- Joins the two pull rods of a spring balancer to one pin at the foot of a robot's lower arm.
- Datum: pin axis, and the mid-plane across it, mm.
- Pin: turns in a sealed needle bearing, 62 outside and 22 wide, centred on the mid-plane.
- Rods: M20, parallel, 76 either side of the pin in the mid-plane. Their shoulders bear on a face 115 from the pin axis. Each has 30 of end to screw in.
- Room between the arm's two lugs: 29 on one side of the mid-plane, 43 on the other.
- Pull: 8 to 25 kN in all, shared by the rods, always in tension, varying with every robot cycle.
- Indoors with cardboard dust.
- 400 needed a year.

A cross-beam with an eye in the middle is a simple flat casting. Ductile iron suits the repeated pull and takes the rods' threads directly.

Each rod pulls 12.5 kN at 76 mm, which bends the middle with 950 N m. Behind the bearing the iron is 84 mm deep and about 50 mm thick, so the stress is roughly 950,000 / (50 × 84² / 6) = 16 MPa. The arms narrow to 53 mm towards the rods, where the moment falls away.

The eye is 52 mm wide, leaving 3 mm to the nearer lug. Its seat is bored from one side to 37 mm and then steps down to 56 mm. The bearing is pressed against that step, which puts it on the mid-plane.

The rear face is milled flat for both rod shoulders, and the M20 threads are 34 mm deep.

The part in FreeCAD (millimetres):

```python
"""Yoke."""

import math

import FreeCAD as App
import Part
from FreeCAD import Vector


def polar(radius, angle, centre=(0, 0)):
    return centre[0] + radius * math.cos(math.radians(angle)), centre[1] + radius * math.sin(math.radians(angle))


DRAFT = 1.5
STOCK = 3  # on machined faces of castings
PITCH = 2.5
DRILL_POINT = 140
LEAD_IN = 0.8

PRESS = 0.04  # on the diameter of a pressed bearing ring, seal or pin
NEEDLE_OUTER, NEEDLE_WIDTH = 62, 22
YOKE_HALF = 26
BARREL_PITCH = 152
ROD_THREAD = 20
ROD_END = 30
YOKE_FRONT, YOKE_REAR = 62, 115


def belt(rounds, z):
    """An outline drawn counterclockwise round circles (x, y, radius); a negative radius is a hollow curve."""
    following = rounds[1:] + rounds[:1]
    normals = [math.degrees(math.atan2(y1 - y0, x1 - x0) - math.acos((r0 - r1) / math.hypot(x1 - x0, y1 - y0)))
               for (x0, y0, r0), (x1, y1, r1) in zip(rounds, following)]
    edges = []
    for (x0, y0, r0), (x1, y1, r1), normal, after in zip(rounds, following, normals, normals[1:] + normals[:1]):
        turn = (after - normal) % 360 if r1 > 0 else -((normal - after) % 360)
        start = Vector(*polar(r0, normal, (x0, y0)), z)
        end, middle, leave = [Vector(*polar(r1, normal + turn * part, (x1, y1)), z) for part in (0, 0.5, 1)]
        edges.append(Part.LineSegment(start, end).toShape())
        edges.append(Part.Arc(end, middle, leave).toShape())
    return Part.Wire(edges)


def slab(rounds, height, edge):
    """The outline drawn up from the parting with draft, and its far edge rounded."""
    inset = height * math.tan(math.radians(DRAFT))
    far = [(x, y, r - inset) for x, y, r in rounds]
    block = Part.makeLoft([belt(rounds, 0), belt(far, height)], True, True)
    return block.makeFillet(edge, [e for e in block.Edges if e.CenterOfMass.z > height - 0.01])


def turned(profile):
    """A solid of revolution about Z from its corners (diameter, z)."""
    points = [Vector(d / 2, 0, z) for d, z in profile]
    face = Part.Face(Part.makePolygon(points + points[:1]))
    return face.revolve(Vector(0, 0, 0), Vector(0, 0, 1), 360)


def drill_tip(d, point=DRILL_POINT):
    return d / 2 / math.tan(math.radians(point / 2))


def threaded(d, depth):
    core, deep = d - PITCH, depth + 2 * PITCH
    return turned([(0, 1), (d, 1), (d, -depth), (core, -depth), (core, -deep), (0, -deep - drill_tip(core))])


def yoke_casting():
    reach = BARREL_PITCH / 2 + 16
    outline = [(0, 0, 44), (38, -68, -24), (YOKE_FRONT + 14, -reach, 14), (YOKE_REAR + STOCK - 10, -reach - 4, 10),
               (YOKE_REAR + STOCK - 10, reach + 4, 10), (YOKE_FRONT + 14, reach, 14), (38, 68, -24)]
    arms = slab(outline, YOKE_HALF - 1, 8)
    boss = Part.makeCone(42, 42 - YOKE_HALF * math.tan(math.radians(DRAFT)), YOKE_HALF)
    half = arms.fuse(boss)
    return half.fuse(half.mirror(Vector(0, 0, 0), Vector(0, 0, 1))).removeSplitter()


def yoke_cuts():
    seat, through = NEEDLE_OUTER - PRESS, NEEDLE_OUTER - 6
    bore = turned([(0, YOKE_HALF), (seat + 2 * LEAD_IN, YOKE_HALF), (seat, YOKE_HALF - LEAD_IN),
                   (seat, -NEEDLE_WIDTH / 2), (through, -NEEDLE_WIDTH / 2),
                   (through, -YOKE_HALF - 1), (0, -YOKE_HALF - 1)])
    rods = []
    for y in (1, -1):
        place = App.Placement(Vector(YOKE_REAR, y * BARREL_PITCH / 2, 0), App.Rotation(Vector(0, 1, 0), 90))
        rods.append(threaded(ROD_THREAD, ROD_END + 4).transformed(place.toMatrix()))
    return [bore] + rods


piece = yoke_casting()
piece = piece.cut(Part.makeBox(2 * STOCK, 260, 80, Vector(YOKE_REAR, -130, -40)))
for tool in yoke_cuts():
    piece = piece.cut(tool)

result = piece
Part.show(result)
```
